Carries the small button board inside a camera pan unit's round body. Datum: the pan axis and the deck's underside; x is to the right, seen from outside.
- Deck: 6 mm aluminium overhead, solid only inside radius 66 mm at this place. A window for the board's top lies beyond.
- Board: upright, inner face 73.9 mm from the axis, from x = −16.5 to 11 mm. Free for fixing at x = −2.5 mm, 6 and 22 mm below the deck.
- Plug on the board's inner face: x = 4.7 to 9.3 mm, from 8 to 22 mm below the deck, reaching inward.
- Three buttons at x = −11 mm, 6, 14 and 22 mm below the deck. They click at 3.5 N; allow 20 N from a hard thumb.
- Fitted from below. Dry, up to 40 °C outside.
- 60 a year.

With no deck directly above the board, the bracket must reach inward for its hold. A 5 mm plate runs back to radius 55 mm and takes two M3 screws in a row 59.5 mm out, driven from below.

From its outer edge an 8 mm wide post hangs down behind the board, centred at x = −2.5 mm. It ends at x = 1.5 mm, over 3 mm from the plug. The post is 8 mm deep at its foot and thickens toward the plate. A 20 N thumb on the lowest button bends it 17 mm below the plate: 340 N mm over about 100 mm³, at the upper pilot hole, is under 4 MPa. The plate is the weaker place: the button lies 19.5 mm below its mid-thickness, and 390 N mm over about 51 mm³, across the two screw holes, is nearly 8 MPa. Printed PA12 breaks at over 40 MPa, so both hold.

Two 1.9 mm pilot holes let tapping screws hold the board without inserts. I print it in PA12 powder: plate and post come out as one piece, need no mould, and cannot short the board's solder joints.

The part in CadQuery (millimetres):

```python
"""Panel bracket. Hangs under the deck and carries the panel board; z = 0 is the deck."""

import cadquery as cq

CLEAR = {2.5: 2.9, 3: 3.4, 4: 4.5, 5: 5.5, 6: 6.6}
POCKET_Z = 26
PANEL_FLOOR_R = 85.5
BUTTON_PROUD = 1
DECK_Z = 36
BOARD_T = 1.6
SWITCH_H = 11
PANEL_BOARD_R = PANEL_FLOOR_R + BUTTON_PROUD - SWITCH_H - BOARD_T
POST_X, POST_W = -2.5, 8
PANEL_HOLES = ((POST_X, 4), (POST_X, -12))
BRACKET_T, BRACKET_R, BRACKET_END, BRACKET_SCREWS = 5, 55, 12.5, ((0, -59.5), (8.5, -59.5))

face, top, depth = -PANEL_BOARD_R, POCKET_Z - DECK_Z, 8
width, length = BRACKET_END - POST_X + POST_W / 2, PANEL_BOARD_R - BRACKET_R - depth / 2
plate = (
    cq.Workplane("XY", origin=(POST_X - POST_W / 2, -BRACKET_R - length, -BRACKET_T))
    .box(width, length, BRACKET_T, centered=False)
    .edges("|Z")
    .fillet(2)
)

foot = top + PANEL_HOLES[1][1] - POST_W / 2
post = (
    cq.Workplane("YZ", origin=(POST_X, 0, 0))
    .polyline([(face, 0), (face, foot), (face + depth, foot), (face + depth + 2, -BRACKET_T), (face + depth + 2, 0)])
    .close()
    .extrude(POST_W / 2, both=True)
)

bracket = (
    plate.union(post)
    .copyWorkplane(cq.Workplane("XY"))
    .pushPoints(BRACKET_SCREWS)
    .hole(CLEAR[3])
    .copyWorkplane(cq.Workplane("XZ", origin=(0, face, 0)))
    .pushPoints([(x, top + y) for x, y in PANEL_HOLES])
    .hole(1.9, depth + 3)
)

result = bracket
```
